- Two of these hold the lower pivot pin of a robot's balancing gas spring, one at each end of the pin.
- Datum: pin axis, mm. The pin is 40 mm across and 119 long. It has no head or groove, and must not wander out.
- Each block sits on the end face of a cast ear, 30 mm wide and 37 mm in front of the pin axis. The ears stand 76 mm apart.
- Each ear has two M12 threads, 24 deep, 52 mm above and below the axis, and a ledge 69 mm below it.
- The spring goes in with its pin already through the eye; the blocks follow from the two sides, each pushed along the pin's axis over its end.
- Load: 17.5 kN a block, pulling straight off the ear. At other arm positions the pull slopes downward, by up to 40°.
- Indoors, 0 to 45 °C. 600 a year.

The spring pulls the block away from its ear, so the screws work in tension at 17.5 / 2 = 8.8 kN each. That is well within an M12. The downward share of the load goes into the ledge: the block is 138 mm high and stands on it, so the screws take little shear.

I mill the block from C45 flat bar, 30 mm thick to match the ear. A flange 38 mm deep carries the screws, with the heads sunk 13 mm. Only the middle 66 mm continues behind the pin, because metal behind the screws would carry nothing and block the key. Beside the bore that leaves two walls of 13 mm, which see 17,500 / (2 × 13 × 30) = 22 MPa of direct pull.

The 40 H7 bore is blind, 22 mm deep, with 8 mm of metal behind it. Two blocks and the 76 mm gap give the pin 120 mm, 1 mm more than its length. It is trapped without a clip or a set screw. The block is symmetrical about the pin's height, so one part serves both ears.

The model, in CadQuery:

```python
"""Pivot block."""

import cadquery as cq

LEAD_IN = 0.5
CLEARANCE = 13.5  # M12
HEAD = 18  # ISO 4762: head

EAR_THICK = 30
BLOCK_SCREW = 52
BLOCK_HALF = 69
PIN_D = 40
BLOCK = [(-37, -33), (-1, -33), (-1, -BLOCK_HALF), (37, -BLOCK_HALF), (37, BLOCK_HALF), (-1, BLOCK_HALF), (-1, 33), (-37, 33)]
BLOCK_BORE = 22

# The outline, with its hollow and outer corners rounded
block = (
    cq.Workplane("XY")
    .polyline(BLOCK)
    .close()
    .extrude(EAR_THICK)
    .edges("|Z")
    .edges(cq.selectors.BoxSelector((-2, -34, 0), (0, 34, EAR_THICK)))
    .fillet(7)
    .edges("|Z and (<X or <Y or >Y) and (not >X)")
    .fillet(4)
)

# An H7 bore with a lead-in
block = (
    block.faces(">Z")
    .workplane(origin=(0, 0, EAR_THICK))
    .cskHole(PIN_D, PIN_D + 2 * LEAD_IN, 90, BLOCK_BORE)
)

# Clearance holes for the screws, counterbored
block = (
    block.copyWorkplane(cq.Workplane(cq.Plane((-1, 0, EAR_THICK / 2), (0, 1, 0), (-1, 0, 0))))
    .pushPoints([(-BLOCK_SCREW, 0), (BLOCK_SCREW, 0)])
    .cboreHole(CLEARANCE, HEAD + 1, 13)
)

result = block
```
